At the top of a robot's upper arm, a motor's output flange must be joined to the two side plates that form the arm. Design the piece between them.

From the motor's axis, on the flange's face:
- Flange: 70 mm across, central pilot 20 mm wide and 3 mm high, eight M3 screws on a 62 mm circle, starting 22.5° off the fore-and-aft line. A 3 mm dowel stands out 3 mm, 31 mm from the axis on that line.
- A 14 mm cable bush comes up through the middle.
- Side plates: 8 mm thick, running fore and aft, their middles 21 mm to each side. Each has two M4 threads in its end, 41 mm fore and aft of the axis. The ends lie 8 mm from the flange's face.
- Loads: 120 Nm peak twist, about 75 Nm bending in any direction.
- Room inside the arm's cover: 110 x 110 mm.
- Shoulder's cover: 1.5 mm behind the flange's face, with a 73 mm hole round the flange. The hub turns past it.
- Two per robot, 100 a year.

The plates' ends are 8 mm away, so a flat 10 mm hub with grooves 2 mm deep takes them. The grooves hold the plates square and take sideways shear off the screws. They run between the flange's screws: the M3 heads clear them by about 1 mm on one side and 2 mm on the other.

The M4 screws come from the flange's side. Their heads lie outside the flange but would hit the shoulder's cover, so they are sunk 4.2 mm. That leaves 3.8 mm under each head. Bending of 75 Nm over the plates' 42 mm spacing puts about 0.9 kN on each screw.

The grooves are open fore and aft, so there the screws could hold the plates only by their grip. Leaving out the plates' own stiffness against twisting, the 120 Nm peak pushes each one 2.9 kN along its groove. Two M4 screws tightened to 5 kN each grip only 1.5 kN at a friction of 0.15, so by themselves they would let the plates slip. A hardened dowel, 4 x 12 mm, therefore stands in each groove's floor, 21 mm to the side of the axis. Even with no help from the screws, 2.9 kN shears it with only 230 MPa, and presses it on the aluminium with 120 MPa, half of what 6061-T6 yields at.

Each dowel is bonded 6 mm deep into the plate's end, and its other 6 mm stand in the hub's 8 mm floor, clear of the flange. The side plates' designer is asked for the hole: 4.02 mm wide and 7 mm deep, midway between the two M4 threads. It has to lie within 0.03 mm of the middle of the plate's thickness, since the groove gives the plate no more play than that to each side.

The 20.02 mm bore centres the hub, and it runs right through for the cable. The flange's dowel gets a slot 3.02 mm wide and 3.42 mm long along the radius, so it clocks the hub without fighting the pilot. The outline, 96 x 70 mm with 8 mm corners, leaves 7 mm beyond the centres of the M4 holes. It is milled from 6061-T6 plate in two set-ups and anodised.

CAD program (build123d, mm):

```python
"""Twist hub."""

import math
from types import SimpleNamespace
from build123d import *

X, Y, Z = Vector(1, 0, 0), Vector(0, 1, 0), Vector(0, 0, 1)
FOOT = (Align.CENTER, Align.CENTER, Align.MIN)
CLEAR = {2.5: 2.9, 3: 3.4, 4: 4.5, 5: 5.5, 6: 6.6, 8: 9.0}
LEAD_IN = 0.5
SLIP = 0.02  # over size of a reamed pilot or dowel hole
GROOVE, GROOVE_PLAY = 2, 0.06  # a plate stands this deep in its neighbour
DOWEL = 3
STOUT_DOWEL = (4, 12)  # diameter and length
SUNK = 4.2
DOWEL_L, DOWEL_SEAT, DOWEL_PLAY = 12, 5, 0.2  # an actuator's dowel: its length, its depth in the reducer, and its radial room each way in a slot
LARGE = SimpleNamespace(name="Large", family="Arm", frame=25, od=110, spline=85, length=34, ring=22, teeth=63.5, wave=9, recess=80, flange=4, lug=5, mount_pcd=102, out_pcd=77, m=4, n=8,
                        body=92, motor=85, stack=13, coils=24, gap=63, rotor=51, rim=2.2, web=3, back=5, ratio=100, rated=87, peak=204, speed=120)
MEDIUM = SimpleNamespace(name="Medium", family="Arm", frame=20, od=90, spline=70, length=29, ring=20, teeth=50.8, wave=7.5, recess=64, flange=4, lug=5, mount_pcd=84, out_pcd=62, m=3, n=8,
                         body=76, motor=70, stack=10, coils=20, gap=51, rotor=40, rim=2, web=3, back=5, ratio=160, rated=64, peak=120, speed=120)  # the reducer's limits for mean and repeated torque; the motor gives 84 N m for good
WRIST = SimpleNamespace(name="Wrist", family="Wrist", frame=17, od=80, spline=60, length=26.5, ring=17.5, teeth=43.2, wave=6.5, recess=53, flange=3, lug=4, mount_pcd=74, out_pcd=54, m=3, n=8,
                        body=66, motor=60, stack=10, coils=19, gap=43, rotor=33, rim=1.8, web=2, back=4.5, ratio=100, rated=31, peak=70, speed=200)
SMALL = SimpleNamespace(name="Small", family="Small", frame=14, od=70, spline=50, length=23.5, ring=16.5, teeth=35.6, wave=6, recess=44, flange=3, lug=4, mount_pcd=64, out_pcd=44, m=3, n=4,
                        body=56, motor=50, stack=8, coils=16, gap=35, rotor=26, rim=1.6, web=2, back=5.5, ratio=100, rated=10, peak=36, speed=200)  # steers a wheel
WIDE_BORE = dict(bore_size="Arm", tube=14, tube_bore=12, hollow=15, pilot=20, pilot_h=3)
NARROW_BORE = dict(bore_size="Small", tube=10, tube_bore=8.5, hollow=11, pilot=14, pilot_h=2.5)
ARM_CORE = dict(WIDE_BORE, socket_x=24.25, sockets=(-6.2, 6.2), kind="6804", bearing=(20, 32, 7), spring=(31.6, 26.4, 0.4, 1.6, 3, 50), nose=19, board=72, board_pcd=60, board_m=3, board_screw=30, well=3, post=8.6, standoff=18, magnet=2,
                lead=(30, 0), brake=12, brake_name="Brake", brake_d=68, brake_foot=7.5, brake_screw=12, boss=(38, 4), disc=(50, 7.5, 2, 13), brake_lead=27)  # disc: diameter, depth, thickness and its hub's end
WRIST_CORE = dict(NARROW_BORE, socket_x=23.4, sockets=(), kind="6803", bearing=(17, 26, 5), spring=(25.6, 21.4, 0.3, 1.4, 3.2, 40), nose=16, board=61, board_pcd=54, board_m=2.5, board_screw=20, well=6, post=5.6, standoff=11.5, magnet=1.5,
                  lead=(-13, -22.3), brake=8, brake_name="Wrist brake", brake_d=47, brake_foot=4, brake_screw=8, boss=(30, 2), disc=(42, 5, 1.5, 8), brake_lead=20)
SMALL_CORE = dict(NARROW_BORE, socket_x=20.5, sockets=(0,), kind="6802", bearing=(15, 24, 5), spring=(23.6, 19.6, 0.3, 1.4, 3, 35), nose=14, board=52, board_pcd=45, board_m=2.5, board_screw=16, well=3, post=5.6, standoff=3.5, magnet=1.5,
                  lead=(-10, -17), brake=0, boss=(0, 0))  # spring: outside, bore, sheet, fitted and free height, newtons
BOARD_T = 1.6
CAP_H = 9.4
for a, core in ((LARGE, ARM_CORE), (MEDIUM, ARM_CORE), (WRIST, WRIST_CORE), (SMALL, SMALL_CORE)):
    a.pilot, a.boss, a.standoff, a.bearing = core["pilot"], core["boss"], core["standoff"], core["bearing"]
    a.z_back = -a.flange - a.length  # the reducer's rear face
    a.seat = -a.z_back + a.lug  # from the output face to the mounting face
    a.slot_depth = DOWEL_L - DOWEL_SEAT - a.flange + 0.5  # in the plate on its output
    a.z_coils = a.z_back - a.web - 1
    a.z_stack = a.z_coils - (a.coils + a.stack) / 2  # the stack's rear face
    a.z_wall = a.z_coils - a.coils - 0.5
    a.z_rear = a.z_wall - a.back
    a.z_front_bearing = a.z_back - a.web
    a.z_rear_bearing = a.z_rear - a.boss[1] + 1
    a.z_board = a.z_rear - a.standoff - BOARD_T
    a.z_magnet = a.z_board + BOARD_T + 1.5
    a.z_end = a.z_board - CAP_H
    a.z_spring = a.z_front_bearing + a.bearing[2]
ELBOW_X = -63
HUB_T = 10
PLATE_T = 8
TWIST_HUB = (96, 70)
UPPER_SCREW = 41
SIDE_X = -ELBOW_X - MEDIUM.seat  # outer faces of the upper arm's side plates


def box(x, y, z, mode=Mode.ADD):
    """A block between the limits x, y and z."""
    with Locations((sum(x) / 2, sum(y) / 2, sum(z) / 2)):
        Box(*(abs(b - a) for a, b in (x, y, z)), mode=mode)


def both(half):
    return -half, half


def pins(points, way, d, length, mode=Mode.ADD):
    """Cylinders that start at the points and run along way."""
    with Locations(*[Plane(Vector(p), z_dir=way).location for p in points]):
        Cylinder(d / 2, length, align=FOOT, mode=mode)


def holes(points, way, d, depth):
    pins(points, way, d, depth, Mode.SUBTRACT)


def piloted(point, way, d, depth):
    """A locating bore with its lead-in."""
    holes([point], way, d, depth)
    with Locations(Plane(Vector(point), z_dir=way).location):
        Cone(d / 2 + LEAD_IN, d / 2, LEAD_IN, align=FOOT, mode=Mode.SUBTRACT)


def circle_of(pcd, n, z=0.0, start=None):
    """A bolt circle; unless start says otherwise it straddles the x axis."""
    first = 180 / n if start is None else start
    return [(pcd / 2 * math.cos(math.radians(first + k * 360 / n)), pcd / 2 * math.sin(math.radians(first + k * 360 / n)), z) for k in range(n)]


def outline(corners, plane=Plane.XY):
    """A face through corners (u, v) or (u, v, radius)."""
    with BuildSketch() as sketch:
        Polygon(*[c[:2] for c in corners], align=None)
        for u, v, r in (c for c in corners if len(c) > 2 and c[2] > 0):
            fillet(sketch.vertices().sort_by_distance((u, v, 0))[0], r)
    face = sketch.sketch.face()
    return plane * (face if face.normal_at().Z > 0 else -face)


def across(axis, at):
    """The sketch plane square to an axis: (y, z) on X, (x, z) on Y, (x, y) on Z."""
    return {"X": Plane.YZ.offset(at), "Y": Plane.XZ.offset(-at), "Z": Plane.XY.offset(at)}[axis]


def prism(corners, axis, span, mode=Mode.ADD):
    extrude(outline(corners, across(axis, span[0])), span[1] - span[0], dir={"X": X, "Y": Y, "Z": Z}[axis], mode=mode)


def rounded(u, v, r):
    return [(u[0], v[0], r), (u[1], v[0], r), (u[1], v[1], r), (u[0], v[1], r)]


def dowel_slot(a, way, depth):
    """Radial, so that the spigot or pilot alone centres the piece and the dowel only clocks it."""
    with BuildSketch() as slot, Locations((-a.out_pcd / 2, 0)):
        SlotCenterToCenter(2 * DOWEL_PLAY, DOWEL + SLIP)
    extrude(slot.sketch, depth, dir=way, mode=Mode.SUBTRACT)


def output_holes(a, t):
    """Pilot, dowel slot and screw holes of a plate that lies on an actuator's output."""
    piloted((0, 0, 0), Z, a.pilot + SLIP, t)
    holes(circle_of(a.out_pcd, a.n), Z, CLEAR[a.m], t)
    dowel_slot(a, Z, a.slot_depth)


def groove(at, width, z, along="Y", length=400):
    """The seat of a plate that stands on this one."""
    span = (at - GROOVE_PLAY / 2, at + width + GROOVE_PLAY / 2)
    box(*((span, both(length / 2)) if along == "Y" else (both(length / 2), span)), z, Mode.SUBTRACT)


def hub_seats(at, screws, t):
    """Two grooves for a pair of plates, with sunk screws from the actuator's side."""
    for s in (1, -1):
        groove(s * at - PLATE_T / 2, PLATE_T, (t - GROOVE, t), "X")
        holes([(x, s * at, 0) for x in screws], Z, CLEAR[4], t)
        holes([(x, s * at, 0) for x in screws], Z, 8, SUNK)


with BuildPart() as p:
    prism(rounded(both(TWIST_HUB[0] / 2), both(TWIST_HUB[1] / 2), 8), "Z", (0, HUB_T))
    output_holes(MEDIUM, HUB_T)
    hub_seats(SIDE_X - PLATE_T / 2, both(UPPER_SCREW), HUB_T)
    holes([(0, y, 0) for y in both(SIDE_X - PLATE_T / 2)], Z, STOUT_DOWEL[0] + SLIP, HUB_T)  # for dowels in the plates' ends, which take the twist's push along the grooves

result = p.part
```
